This closes one half of a gantry carriage's front and keeps hands and dust off the lift drive. Facing the carriage, measure to the left from the ram's centre line, up from the beam's middle, and forward from the back of the 25 mm carriage plate.

- Plate rim: side at 450, top at 440, bottom at -215; the lower corner is cut from (450, 15) to (317, -215).
- M5 threads at mid-thickness of the rim: top at 150 and 400; side at 120 and 320; slant at (395, -80); bottom at 260.
- The ram's side is at 90, its front at 255 forward.
- Moving parts pass through top and bottom out to 166, between 76 and 190 forward.
- A motor 180 mm square, centred at (186, 65), sticks out in front with cables above it.
- An 80 mm square striker, let 25 mm into the plate's side and centred at height 10 on the plate's back face, meets a buffer.
- The cover must come off with the cables connected.
- 60 a year.

Nothing loads this cover, so 1.5 mm DC01 is enough once its edges are folded. It is one laser-cut blank: a front level with the ram's face, and four walls bent back onto the carriage plate's rim. Six screws go in from outside through the walls, so no brackets are needed. The front stops 3 mm short of the ram.

The motor's opening leaves 4 mm beside and below the motor, and 36 mm above it for the cables. It runs out to the edge next to the ram. The cover can therefore slide away sideways past motor and cables, and then come forward, with nothing unplugged.

The top and bottom walls are cut back to 175 mm from the ram's centre line, between 68 and 194 mm forward, which clears the moving parts by at least 4 mm. A notch at the side's lower end lets the buffer reach the carriage without touching the sheet.

A hand still fits through the 36 mm gap above the motor and through the openings in the top and bottom walls, and can reach the rack and pinion. The cover alone therefore does not keep hands off the drive: the site's fence must stop the machine before anyone can get to it. Smaller openings are no cure, as the moving parts and the cables need the room, and bristles give way to a hand.

This is asked of the fence's designer. The machine stands still within 0.5 s of a gate's opening, and in that time a person walks 1.6 m/s x 0.5 s = 0.8 m. Every gate must therefore be at least 1 m from the path of the carriage and of all that it carries; the spare 0.2 m covers the delay of the gate's switch. The cup frame under the ram and the panel on it count too, as they reach further out than the carriage.

Left bare, the same openings let dust onto the drive, so five brush strips are riveted on outside. Three lie along the left, upper and lower edges of the motor's opening, and one along the left edge of the opening in each wall. Their flat aluminium holders are 22 mm wide and end flush with these edges; 13 blind rivets of 3.2 mm hold them, and go in after painting.

The bristles are 45 mm long round the motor, where the widest gap is 36 mm, and 85 mm long in the walls, where the ram's side is 175 - 90 = 85 mm from the edge. At assembly they are trimmed until they just touch the motor and the moving parts. The bristles bend aside for parts and cables, so the cover still slides off as before. Fine dust can still drift in between them, and behind the ram, where this cover ends; the rack and pinion must therefore be wiped clean at each service.

The part in FreeCAD (millimetres):

```python
"""Near cover. Its origin is the brief's; y is up and z forward, but x runs to the right, so the brief's distances to the left are negative here."""

import FreeCAD as App
import Part
from FreeCAD import Vector
from math import cos, radians, sin, tan

PX = Vector(1, 0, 0)
PY = Vector(0, 1, 0)
PZ = Vector(0, 0, 1)
NY = Vector(0, -1, 0)
COLUMN_W = 300
BEAM_W = COLUMN_W
GUIDE_30_BLOCK, GUIDE_30_PAD = (98, 90, 42), (40, 22)
GUIDE_25_BLOCK, GUIDE_25_PAD = (84, 70, 36), (30, 17)
MODULE = 3
PINION_TEETH = 40
PINION_R = MODULE * PINION_TEETH / 2
RACK_LINE = 26
RACK_RISE = 10
LIFT_SERVO_SQUARE = 180
CARRIAGE_HALF = 450
CARRIAGE_V = (-215, 440)
KINK_V = 15
SLANT = 30
PLATE_T = 25
SEAT = 3
PLATE_X = BEAM_W / 2 + GUIDE_30_PAD[1] + GUIDE_30_BLOCK[2] - SEAT
FOOT_U = CARRIAGE_HALF - (KINK_V - CARRIAGE_V[0]) * tan(radians(SLANT))
BLOCK_U = (260, 315)
RAM = 180
RAM_X = PLATE_X + PLATE_T - SEAT + GUIDE_25_BLOCK[2] + GUIDE_25_PAD[1] + RAM / 2
PINION_REACH = RACK_RISE + RACK_LINE + PINION_R
LIFT_AXIS = (-RAM / 2 - PINION_REACH, 65)
COVER_T, COVER_BACK, COVER_GAP, COVER_SEAM = 1.5, 2, 93, 0.5
COVER_W = RAM_X + RAM / 2 - PLATE_X
COVER_SCREW_U, COVER_SCREW_V, COVER_SLANT_SCREW, COVER_FOOT_SCREW = (150, 400), (120, 320), 110, BLOCK_U[0]
BUMPER_NOTCH = (44, 57)
RACK_NOTCH = (175, 68, 194)
MOTOR_GAP = (4, 32)
STRIP_RIVET, STRIP_RIVET_IN = 3.3, 15  # holes for 3.2 mm blind rivets, and how far they lie from an opening's edge and from a strip's ends
CLEARANCE = {5: 5.5}


def grid(xs, ys, zs):
    return [Vector(x, y, z) for x in xs for y in ys for z in zs]


def pair(spread, middle=0):
    return [middle - spread / 2, middle + spread / 2]


def drills(mouths, along, d, t):
    """Cylinders through a sheet of thickness t, which run out past both of its faces."""
    return [Part.makeCylinder(d / 2, 3 * t, p - along * t, along) for p in mouths]


def block(xs, ys, zs):
    return Part.makeBox(xs[1] - xs[0], ys[1] - ys[0], zs[1] - zs[0], Vector(xs[0], ys[0], zs[0]))


def bend_radius(t):
    return t if t < 6 else 1.5 * t


def flange(a, b, top, height, t, short=0):
    """Folds a flange down from the edge a to b of a sheet whose upper face is at top; the sheet lies left of the edge."""
    start, end = Vector(*a, top), Vector(*b, top)
    length = (end - start).Length
    way = (end - start).normalize()
    out = way.cross(PZ)
    r = bend_radius(t)

    def point(x, z):
        return start + way * short + out * x + PZ * z

    def bend(radius):
        k = radius * sin(radians(45))
        return Part.Arc(point(0, radius - r - t), point(k, k - r - t), point(radius, -r - t)).toShape()

    section = Part.Wire([
        bend(r + t),
        Part.LineSegment(point(r + t, -r - t), point(r + t, -height)).toShape(),
        Part.LineSegment(point(r + t, -height), point(r, -height)).toShape(),
        Part.LineSegment(point(r, -height), point(r, -r - t)).toShape(),
        bend(r),
        Part.LineSegment(point(0, -t), point(0, 0)).toShape(),
    ])
    return Part.Face(section).extrude(way * (length - 2 * short))


def cover_screws():
    """Mouths and ways out, round one half of the plate's rim."""
    s, c, w = sin(radians(SLANT)), cos(radians(SLANT)), PLATE_T / 2
    return [(grid(COVER_SCREW_U, [CARRIAGE_V[1]], [w]), PY),
            (grid([CARRIAGE_HALF], COVER_SCREW_V, [w]), PX),
            ([Vector(CARRIAGE_HALF - COVER_SLANT_SCREW * s, KINK_V - COVER_SLANT_SCREW * c, w)], Vector(c, -s, 0)),
            ([Vector(COVER_FOOT_SCREW, CARRIAGE_V[0], w)], NY)]


def cover_shell():
    """The cover's front and four folded walls, which lie on the plate's rim; drawn on the right, and mirrored in make_near_cover."""
    t, (low, top) = COVER_T, CARRIAGE_V
    corners = [(COVER_GAP, low + t), (FOOT_U - t * tan(radians(45 - SLANT / 2)), low + t), (CARRIAGE_HALF - t, KINK_V + t * tan(radians(SLANT / 2))),
               (CARRIAGE_HALF - t, top - t), (COVER_GAP, top - t)]
    outline = Part.makePolygon([Vector(x, y, COVER_W) for x, y in corners + corners[:1]])
    front = Part.Face(outline).extrude(Vector(0, 0, -t))
    walls = [flange(a, b, COVER_W, COVER_W - COVER_BACK, t, COVER_SEAM) for a, b in zip(corners, corners[1:])]
    cover = front.multiFuse(walls).removeSplitter()

    # the bumper meets the striker here
    notch = block(pair(BUMPER_NOTCH[0]), pair(2 * BUMPER_NOTCH[1]), pair(2 * BUMPER_NOTCH[0]))
    for angle in (0, -SLANT):
        cover = cover.cut(notch.rotated(Vector(0, 0, 0), PZ, angle).translated(Vector(CARRIAGE_HALF, KINK_V, 0)))

    for mouths, along in cover_screws():
        cover = cover.cut(drills(mouths, along, CLEARANCE[5], t))
    return cover


def make_near_cover():
    reach = LIFT_SERVO_SQUARE / 2 + MOTOR_GAP[0]
    left, low, high = LIFT_AXIS[0] - reach, LIFT_AXIS[1] - reach, LIFT_AXIS[1] + reach + MOTOR_GAP[1]
    cover = cover_shell().mirror(Vector(0, 0, 0), PX)
    for v in CARRIAGE_V:  # the rack, its rib, the stops and the shock absorber
        cover = cover.cut(block((-RACK_NOTCH[0], 0), pair(4 * COVER_T, v), RACK_NOTCH[1:]))
    cover = cover.cut(block((left, 0), (low, high), pair(4 * COVER_T, COVER_W)))  # the motor and its cables

    # rivet holes for the brush strips, which lie outside along the openings' edges
    inset, inside = STRIP_RIVET_IN, COVER_W - COVER_T
    beside = grid([left - inset], [low + inset, (low + high) / 2, high - inset], [inside])
    over_under = grid([left + inset, (left - COVER_GAP) / 2, -COVER_GAP - inset], [low - inset, high + inset], [inside])
    cover = cover.cut(drills(beside + over_under, PZ, STRIP_RIVET, COVER_T))
    for v, way in zip(CARRIAGE_V, (NY, PY)):
        mouths = grid([-RACK_NOTCH[0] - inset], [v], [RACK_NOTCH[1] + inset, RACK_NOTCH[2] - inset])
        cover = cover.cut(drills(mouths, way, STRIP_RIVET, COVER_T))
    return cover.removeSplitter()


result = make_near_cover()
Part.show(result)
```
